Design the main body of a three-jaw angular air gripper, 50 mm across: it is the cylinder, carries the jaws and takes 7 bar, with up to 266 N on one jaw, for two million cycles a year; 500 are made yearly. From its rear face, three jaws 9.95 mm wide turn on 5 × 26 mm hardened pins lying crosswise at 11 mm, 18 mm from the axis, and their inner faces swing to 12.8 mm from the axis, while tails 5 mm wide reach inward from them to the piston rod's head. On the axis come a rear cover's 21.96 mm pilot, 1.5 mm high, a 14.5 mm rod head moving up to 3.9 mm, a rod bush from 4.3 to 10.5 mm (M12 × 0.5, then a 12.8 mm seal bore and a 16 mm flange), a piston for a 22 mm bore working from 10.5 to 21 mm, and a cover plate 37.8 mm across, seated at 26 mm with a 22.75 mm spigot; three M4 screws on a 36 mm circle hold the rear cover, three M3 on a 30 mm circle the plate, and two M5 air fittings with 7.2 mm washers share one side. A 3 × 10 mm dowel on the 36 mm circle, 90° round from one jaw, clocks the rear cover.

Bore and jaw slots are both running surfaces, so I turn the body from 6061-T6, mill the slots on an indexer and hard anodise it. Bore and slots are cut 0.03 mm wide for the coat. The pin and dowel holes, the rod bush's seats and all threads are masked from it: it would close the pins' 5.03 mm entry to 5.00 mm, too tight to slip, and the bush's 16 mm seat to 15.97 mm, too tight for its flange.

The slots stop 12.5 mm from the axis. Between slot and cylinder, the wall under pressure is thinnest, 1.1 mm, beside the bore's widened mouth. Taken as a flat strip 10 mm wide, it sees 0.7 × 10² / (2 × 1.085²) = 30 MPa, which 6061-T6 carries easily. The mouth widens to 22.8 mm so that, on assembly, the piston's seal passes the front air hole without being squeezed against its edge.

Each pin hole starts with a 3 mm slip fit, which squares the pin up before it presses into both slot walls. A 4 mm hole at the far end lets a drift push it out.

The rear port lies behind the cylinder's floor. A 1.5 mm radial drilling meets a 2 mm axial one from that floor, so nothing needs plugging.

The part in CadQuery (millimetres):

```python
"""Front body. Origin: the middle of the rear face, Z toward the front; stations (_S) count from 15.5 mm behind it."""

import math
import cadquery as cq

JAWS = 3
SECTOR = 360 / JAWS
EDGE = 0.2  # broken edge
LEAD = 0.3  # lead-in of seats and holes
SEAL_LEAD = 0.5  # length of the 30 degree lead-in that an O-ring passes
DRILL_POINT = 140
PITCH = {3: 0.5, 4: 0.7, 5: 0.8}
BODY_D = 50
SEAM_S = 15.5
FACE_S = 44
FRONT_L = FACE_S - SEAM_S
RECESS_D, RECESS_DEPTH = 38.4, 2.5
SLOT_W = 10
SLOT_FLOOR_R = 12.5
COAT_GROWTH = 0.03  # bore and slots are cut wider by what their hard coat adds
PIVOT_R, PIVOT_S = 18, 26.5
PIN_D = 5
PIN_POCKET_D, PIN_POCKET_Y = 5.8, 13.2
PIN_SLIP, PIN_ENTRY_L, PIN_HOLE_UNDER = 0.03, 3, 0.02  # the pin slips in square before it presses into P7
PIN_DRILL_D, PIN_UNREAMED_L, PIN_STOP_Y, DRIFT_D = 4.85, 0.5, -12.4, 4
PILOT_D = 22
PILOT_DEPTH = 1.8
BOLT_CIRCLE_D = 36
BODY_SCREW_D = 4
BODY_SCREW_TAP = 8.5
DOWEL_D = 3
DOWEL_L = 10
DOWEL_ANGLE = 90
DOWEL_PRESS = 0.02
HEAD_ROOM_D = 15.5
HEAD_ROOM_TO_S = 19.8
TAIL_SLOT_W = 6
ROOT_RELIEF_D, ROOT_RELIEF_S = 5.8, 22
BORE_D, BORE_FLOOR_S, BORE_END_S = 22, 25.7, 35.7
MOUTH_D, MOUTH_RAMP_L = 22.8, 0.9
STATIC_GROOVE_W = 1.4
BUSH_THREAD_D = 12
BUSH_THREAD_L = 2.7
BUSH_GLAND_D = 12.8
BUSH_FLANGE_D = 16
BUSH_SHOULDER = BUSH_THREAD_L + STATIC_GROOVE_W
PORT_ANGLE = 162
PORT_STATIONS = (19.6, 37.5)
PORT_D, PORT_SEAT_D, PORT_SEAT_R = 5, 7.4, 24.6
PORT_TAP = 5
PORT_WAY_D, AIRWAY_D, AIRWAY_R, AIRWAY_OVERRUN = 1.5, 2, 9.8, 0.6
PLATE_T = RECESS_DEPTH
PLATE_S = FACE_S - PLATE_T
PLATE_CIRCLE_D = 30
PLATE_SCREW_D = 3
PLATE_SCREW_TAP = 6.5


def polar(r, angle):
    return r * math.cos(math.radians(angle)), r * math.sin(math.radians(angle))


def point_length(d):
    return d / 2 / math.tan(math.radians(DRILL_POINT / 2))


def tap_drill(d, depth):
    """Diameter and depth of the drilling under a blind thread."""
    return d - PITCH[d], depth + 2 * PITCH[d]


def ream_drill(d, depth):
    """Diameter and depth of the drilling under a reamed hole."""
    return round(d) - 0.2, depth + 0.8


def turned(half_section):
    """A solid of revolution about Z from (r, z) corners."""
    return cq.Workplane("XZ").polyline(half_section).close().revolve(360, (0, 0, 0), (0, 1, 0))


def drilling(d, depth):
    return turned([(0, 0), (d / 2, 0), (d / 2, -depth), (0, -depth - point_length(d))])


def sized_hole(d, depth, drill_d, drill_depth, sink):
    return turned([(0, 0), (d / 2 + sink, 0), (d / 2, -sink), (d / 2, -depth), (drill_d / 2, -depth),
                   (drill_d / 2, -drill_depth), (0, -drill_depth - point_length(drill_d))])


def tapped_hole(d, depth):
    return sized_hole(d, depth, *tap_drill(d, depth), EDGE)


def reamed_hole(d, depth):
    return sized_hole(d, depth, *ream_drill(d, depth), LEAD)


def around(tool, radius, start=0):
    """One copy of the tool per jaw, on a circle about Z."""
    return (cq.Workplane("XY").polarArray(radius, start, 360, JAWS)
            .eachpoint(lambda loc: tool.val().moved(loc), True))


def rearward(tool):
    """The tool with its Z pointing out of the rear face."""
    return tool.rotate((0, 0, 0), (1, 0, 0), 180)


def port_seat(z):
    """Z points out of the port, X round the body."""
    return cq.Plane(origin=(*polar(PORT_SEAT_R, PORT_ANGLE), z), xDir=(*polar(1, PORT_ANGLE + 90), 0),
                    normal=(*polar(1, PORT_ANGLE), 0))


def pivot_hole():
    """Along Z, the way the pin comes from: counterbore, slip entry, press fit, shoulder, drift hole and counterbore."""
    pocket, entry, press = PIN_POCKET_D / 2, (PIN_D + PIN_SLIP) / 2, (PIN_D - PIN_HOLE_UNDER) / 2
    r, floor, reamed = BODY_D / 2, PIN_POCKET_Y, PIN_STOP_Y + PIN_UNREAMED_L
    return turned([(0, r), (pocket, r), (pocket, floor), (entry + LEAD, floor), (entry, floor - LEAD),
                   (entry, floor - PIN_ENTRY_L), (press, floor - PIN_ENTRY_L - LEAD), (press, reamed),
                   (PIN_DRILL_D / 2, reamed), (PIN_DRILL_D / 2, PIN_STOP_Y), (DRIFT_D / 2, PIN_STOP_Y),
                   (DRIFT_D / 2, -floor), (pocket, -floor), (pocket, -r), (0, -r)])


r, pilot, room, recess = BODY_D / 2, PILOT_D / 2, HEAD_ROOM_D / 2, RECESS_D / 2
bore, wide = (BORE_D + COAT_GROWTH) / 2, (MOUTH_D + COAT_GROWTH) / 2
hole, gland, seat = BUSH_THREAD_D / 2, BUSH_GLAND_D / 2, BUSH_FLANGE_D / 2
ceiling, floor, ramp, mouth = (s - SEAM_S for s in (HEAD_ROOM_TO_S, BORE_FLOOR_S, BORE_END_S, PLATE_S))
shoulder = ceiling + BUSH_SHOULDER
rear_port, front_port = (s - SEAM_S for s in PORT_STATIONS)
body_thread = tapped_hole(BODY_SCREW_D, BODY_SCREW_TAP)
plate_thread = tapped_hole(PLATE_SCREW_D, PLATE_SCREW_TAP)
port_thread = tapped_hole(PORT_D, PORT_TAP)
dowel_hole = reamed_hole(DOWEL_D - DOWEL_PRESS, DOWEL_L / 2)
pin_hole = pivot_hole()
radial_airway = drilling(PORT_WAY_D, PORT_SEAT_R - AIRWAY_R)
axial_airway = drilling(AIRWAY_D, floor - rear_port + AIRWAY_OVERRUN)

body = turned([
    (pilot + LEAD, 0), (r - EDGE, 0), (r, EDGE), (r, FRONT_L - EDGE), (r - EDGE, FRONT_L),
    (recess + EDGE, FRONT_L), (recess, FRONT_L - EDGE), (recess, mouth),
    (wide + LEAD, mouth), (wide, mouth - SEAL_LEAD), (wide, ramp + MOUTH_RAMP_L), (bore, ramp),
    (bore, floor), (seat + LEAD, floor), (seat, floor - LEAD), (seat, shoulder),
    (gland + EDGE, shoulder), (gland, shoulder - LEAD), (gland, ceiling + BUSH_THREAD_L),
    (hole, ceiling + BUSH_THREAD_L), (hole, ceiling), (room, ceiling),
    (room, PILOT_DEPTH + LEAD), (room + LEAD, PILOT_DEPTH), (pilot, PILOT_DEPTH), (pilot, LEAD)])
# Jaw slots
jaw_slot = cq.Workplane("XY").box(r, SLOT_W + COAT_GROWTH, FRONT_L, centered=(False, True, False))
body = body.cut(around(jaw_slot, SLOT_FLOOR_R))
# Ways for the tails to the rod's head
tail_slot = cq.Workplane("XY").box(r, TAIL_SLOT_W, ceiling, centered=(True, True, False))
body = body.cut(around(tail_slot, r / 2))
root_relief = cq.Workplane("XY").circle(ROOT_RELIEF_D / 2).extrude(ROOT_RELIEF_S - SEAM_S)
body = body.cut(around(root_relief, SLOT_FLOOR_R))
# Chordwise holes for the pivot pins
chordwise = pin_hole.rotate((0, 0, 0), (1, 0, 0), -90).translate((0, 0, PIVOT_S - SEAM_S))
body = body.cut(around(chordwise, PIVOT_R))
for z in (rear_port, front_port):
    plane = port_seat(z)
    body = (body.cut(cq.Workplane(plane).circle(PORT_SEAT_D / 2).extrude(PORT_SEAT_D))
            .cut(port_thread.val().moved(plane.location))
            .cut(radial_airway.val().moved(plane.location)))
# The rear port reaches the rod side through the bore's floor
body = body.cut(axial_airway.translate((*polar(AIRWAY_R, PORT_ANGLE), floor)))
body = body.cut(around(plate_thread.translate((0, 0, mouth)), PLATE_CIRCLE_D / 2, SECTOR / 2))
body = body.cut(around(rearward(body_thread), BOLT_CIRCLE_D / 2, SECTOR / 2))
body = body.cut(rearward(dowel_hole).translate((*polar(BOLT_CIRCLE_D / 2, DOWEL_ANGLE), 0)))

result = body
```
